- Shields cables from a fast hollow shaft in a robot's forearm joint.
- Datum: the front face of the joint's output ring, z forward. The ring's bore is 54.2 mm, from z −11 to 0.
- Behind it the shaft, of 55 mm bore, spins at up to 1,400 rpm from z −111 to −11.5.
- The forearm bolts on in front. Its recess is 62.5 mm across and leaves 3.1 mm beyond the datum; the hole after that is 56 mm.
- The cables stand still within a 49.5 mm circle. Output ring and forearm turn round them by ±153°.
- Behind the shaft there is 20 mm of free length.
- Dry and indoors, 0 to 40 °C outside. Yearly need: 300.

Only 5.5 mm of diameter separates cables and shaft, so the sleeve is thin: 54 mm outside and 51 mm inside, a 1.5 mm wall. That leaves 0.5 mm to the spinning bore and 0.75 mm to the cables.

I turn it in acetal. It slides dry, insulates, and is kind to a cable that touches it as the forearm rolls.

A collar of 62 mm, 3 mm thick, lies in the 3.1 mm gap between output ring and forearm. It is wider than the 56 mm hole, so it is trapped once the forearm is on, and the sleeve needs no screws or glue. The other end is free, so the plastic can grow lengthwise.

The tube runs back 115 mm, 4 mm past the shaft's end, so no cable can reach the rotating edge. Both mouths are chamfered inside for the same cables.

The part in CadQuery (millimetres):

```python
"""Cable sleeve."""

import cadquery as cq

SLEEVE = (54, 51, 115, 62, 3)  # outside, bore, length, collar, collar's height


def sleeve_profile(d, hole, length, collar, high):
    return [
        (hole / 2, -length + 1),
        (hole / 2 + 0.6, -length),
        (d / 2 - 0.4, -length),
        (d / 2, -length + 0.4),
        (d / 2, 0),
        (collar / 2, 0),
        (collar / 2, high),
        (hole / 2 + 1, high),
        (hole / 2, high - 1),
    ]


profile = sleeve_profile(*SLEEVE)

result = cq.Workplane("XZ").polyline(profile).close().revolve(360, (0, 0), (0, 1))
```
